A plastic petrol tank, 40 N when full, must rest and be strapped down in the belly of a survey drone that can land with 6 g; 50 a year, in a bay with fuel vapour. Measured forward from the rear face of the rear cradle, cradles 9 mm thick stand at 0 to 9 and 108 to 117, each with an opening 66 mm wide and a level sill, and a closed frame 4 mm thick stands at 312 to 316. The tank is 114 mm wide with a flat underside 58 mm wide, lies from -48 to 308, and is held by two 20 mm straps around it at 91 and 246, which must pass under whatever carries it.

The tank's flat underside is 58 mm wide, so a strip 60 mm wide carries its full width and passes through the cradles' 66 mm openings. I make it one piece of 4 mm birch plywood, laser-cut and varnished. It rests on both sills and ends as a tab in a slot of the front frame, glued at all three, and so ties them together as well.

At 6 g the tank presses with 240 N. The longest bay is 195 mm. If the load were spread evenly, the moment there would be 0.67 x 195² / 8 = 3.2 N m, about 40 MPa beside the opening, which is a lot for plywood. But the tank is a deep closed box, far stiffer than the strip, and its middle, at 130, lies only 13 mm ahead of the front cradle, which bears nearly all of it. The tank doesn't reach the front frame: its ends are rounded by 28 mm, so its flat underside stops at 280 and leans there on the strip with 240 x 13 / 163 = 19 N. That makes 19 x 163 x 32 / 195 = 0.5 N m, and under 4 MPa anywhere in the bay, so the floor mostly seats the tank.

The opening, 30 x 100 mm with round corners, saves 8 g. It lies between the two straps, which bear on full width.

The model, in CadQuery:

```python
"""Tank floor. +y is forward; the rear face of the rear cradle lies at y = 124, and z = 0 is at half the thickness."""

import cadquery as cq

PLY = 4
HEAVY_PLY = 9
BOND = 0.1
TAB = 60
LEG_Y = (759, 150)
CRADLE_BEHIND = 17
LEG_CRADLE_Y = LEG_Y[1] - CRADLE_BEHIND - HEAVY_PLY / 2
TANK_FRONT_Y = 438

reach = (0, 2)
y0 = LEG_CRADLE_Y - 5 - reach[0] + BOND
y1 = TANK_FRONT_Y + reach[1] - BOND

opening = cq.Workplane("XY").box(30, 100, PLY).edges("|Z").fillet(10).translate((0, 292, 0))

result = (
    cq.Workplane("XY")
    .box(TAB, y1 - y0, PLY)
    .translate((0, (y0 + y1) / 2, 0))
    .cut(opening)
)
```
